A small stepper tilts a ball launcher's head through a worm and a worm wheel. The bracket holds the motor square to the wheel's shaft.

Datum: the wheel shaft's axis where it leaves a flat steel mounting plate; x forward, y up, z out from the plate, in mm.
- The wheel shaft runs in a bronze bush, 10 outside, that the bracket locates. Under the bracket the bush has a 16 flange, which fits a bore in the steel 2 mm under the plate's surface.
- M3 threads lie 2 mm under the plate's surface, at (-6.1, 28.2) and (4.4, 28.2).
- The worm's axis runs along x at y 16, z 20.5.
- The worm wheel is 22 across its tips and lies from z 17.5 to 23.5.
- The motor's face is at x 14.4, with its body in front: 35 square, a 22 pilot 2 high, four M3 threads on a 26 square.
- Worm thrust: up to 46 N, either way.
- A cover leaves 41 above the plate.
- Indoors, 2,000 a year.

The job is a right angle between two faces, and aluminium angle already has one. I saw 42 mm lengths of 25 x 40 x 3 mm section, drill them and ream the bush's hole to 10 H7; there is nothing to bend or mould.

The 40 mm leg stands up and carries the motor, with a 22.1 mm hole for its pilot and four 3.4 mm holes. It stays 1 mm under the cover, and the wheel's tips turn 0.4 mm behind it. The 25 mm leg lies on the plate. Its 10 mm hole takes the bronze bush as a press fit, so the shaft's and the motor's positions are set by holes in one piece, and the 16 mm between worm and wheel doesn't depend on the assembly.

The thrust acts 17.5 mm above the foot: 46 x 17.5 = 805 N mm on a root section of 42 x 3² / 6 = 63 mm³, or 13 MPa. The bush and two M3 screws fix the foot.

CAD program (CadQuery, mm):

```python
"""Worm bracket. The brief's datum lies at (34.6, -11.2, 2) here; x, y and z point the same ways."""

from math import cos, radians, sin
import cadquery as cq

CLEAR = {2.2: 2.5, 2.9: 3.2, 3: 3.4, 3.5: 3.9, 3.9: 4.3, 4: 4.5, 5: 5.5, 6: 6.6}  # clearance hole of each screw
MODULE = 1
PINION_TEETH = 12
PINION_SHIFT = 0.4
SECTOR_TEETH = 60
PITCH_PINION_R, PITCH_PINION_ANGLE = MODULE * ((SECTOR_TEETH + PINION_TEETH) / 2 + PINION_SHIFT), -18
WORM_D = 12
WORM_TEETH = 20
WORM_Z = 22.5
WORM_BUSH_D = 10
WORM_ANGLE, WORM_ANGLE_Y, WORM_FACE_X = (25, 40, 3), (-20, 22), 49  # foot, upright, wall
WORM_SCREWS = [(28.5, 17), (39, 17)]
NEMA_PILOT = 22
NEMA_14_HOLES = 26
BRACKET_T = 2


def polar(r, angle):
    return r * cos(radians(angle)), r * sin(radians(angle))


def grid(width, height, x=0, y=0):
    return [(x + i * width / 2, y + k * height / 2) for i in (-1, 1) for k in (-1, 1)]


PITCH_PINION_AT = polar(PITCH_PINION_R, PITCH_PINION_ANGLE)
WORM_Y = PITCH_PINION_AT[1] + (WORM_D + MODULE * WORM_TEETH) / 2
WORM_MOTOR_HOLES = [(WORM_Y, WORM_Z, NEMA_PILOT + 0.1), *[(y, z, CLEAR[3]) for y, z in grid(NEMA_14_HOLES, NEMA_14_HOLES, WORM_Y, WORM_Z)]]
WORM_FOOT_HOLES = [(*PITCH_PINION_AT, WORM_BUSH_D), *[(*at, CLEAR[3]) for at in WORM_SCREWS]]

(foot, upright, t), x, z = WORM_ANGLE, WORM_FACE_X, BRACKET_T
bracket = (
    cq.Workplane("XZ", origin=(0, WORM_ANGLE_Y[1], 0))
    .polyline([(x, z), (x, z + upright), (x - t, z + upright), (x - t, z + t), (x - foot, z + t), (x - foot, z)])
    .close()
    .extrude(WORM_ANGLE_Y[1] - WORM_ANGLE_Y[0])
)

motor_holes = cq.Workplane("YZ", origin=(x, 0, 0))
for *at, d in WORM_MOTOR_HOLES:
    bracket = bracket.copyWorkplane(motor_holes).moveTo(*at).circle(d / 2).cutBlind(-t)

foot_top = cq.Workplane("XY", origin=(0, 0, z + t))
for *at, d in WORM_FOOT_HOLES:
    bracket = bracket.copyWorkplane(foot_top).moveTo(*at).hole(d)

result = bracket
```
